Each landing runner of our spraying multirotor is a level aluminium tube, 25 outside and 22 inside, sawn square. We want something soft on each end that grips wet concrete, takes the first knock and keeps the metal at least 5 mm off the ground.

Measured from the tube's end, the first 70 mm are free; beyond that a leg enters. The tube has no holes in that length and shouldn't get any. Wash water that gets into the tube must be able to run out of its end.

At rest each end carries about 63 N, and in a hard landing 188 N. It lives outdoors, in sun, mud and crop chemicals, and a mechanic should be able to replace it by hand. 800 a year.

Without holes or glue, the foot has to hold by its own stretch. I give it a 24 mm bore for the 25 mm tube, 4% of stretch over 51 mm of length, which a mechanic can push on with soapy water.

A 36 mm outside diameter leaves a 6 mm wall. Stretched over the tube, the wall thins to about 5.8 mm, and that is how far it lifts the tube off the ground. A 4 mm lip turns in over the tube's end. It stops the foot from riding up the runner and covers the sawn edge. The lip's opening is 22 mm, the same as the tube's bore, so water runs out.

EPDM stands sun and weather, and water-based sprays. Oils and the solvents in some crop chemicals swell it, and once the bore has grown by 4% the grip is gone. Such splashes must be washed off soon, and a foot that turns easily by hand must be replaced. The foot is pressed in a mould that parts at its shoulder, with a core for the stepped bore. The outer corners are rounded by 4 mm, so that the foot slides over a stone and doesn't catch.

CAD program (build123d, mm):

```python
"""Skid foot. Rubber sleeve, stretched over the skid's end, which lies at z = 0."""

from build123d import *

SKID_Z = 18
SKID_D = 25
SKID_WALL = 1.5
FOOT_D, FOOT_L, FOOT_LIP, FOOT_GRIP = 2 * SKID_Z, 55, 4, 24

r, grip, mouth = FOOT_D / 2, FOOT_GRIP / 2, SKID_D / 2 - SKID_WALL
with BuildPart() as foot:
    with BuildSketch(Plane.XZ) as section:
        Polygon((grip, FOOT_LIP - FOOT_L), (r, FOOT_LIP - FOOT_L), (r, FOOT_LIP), (mouth, FOOT_LIP), (mouth, 0), (grip, 0), align=None)
        fillet(section.vertices().group_by(Axis.X)[-1], 4)
    revolve(axis=Axis.Z)

result = foot.part
```
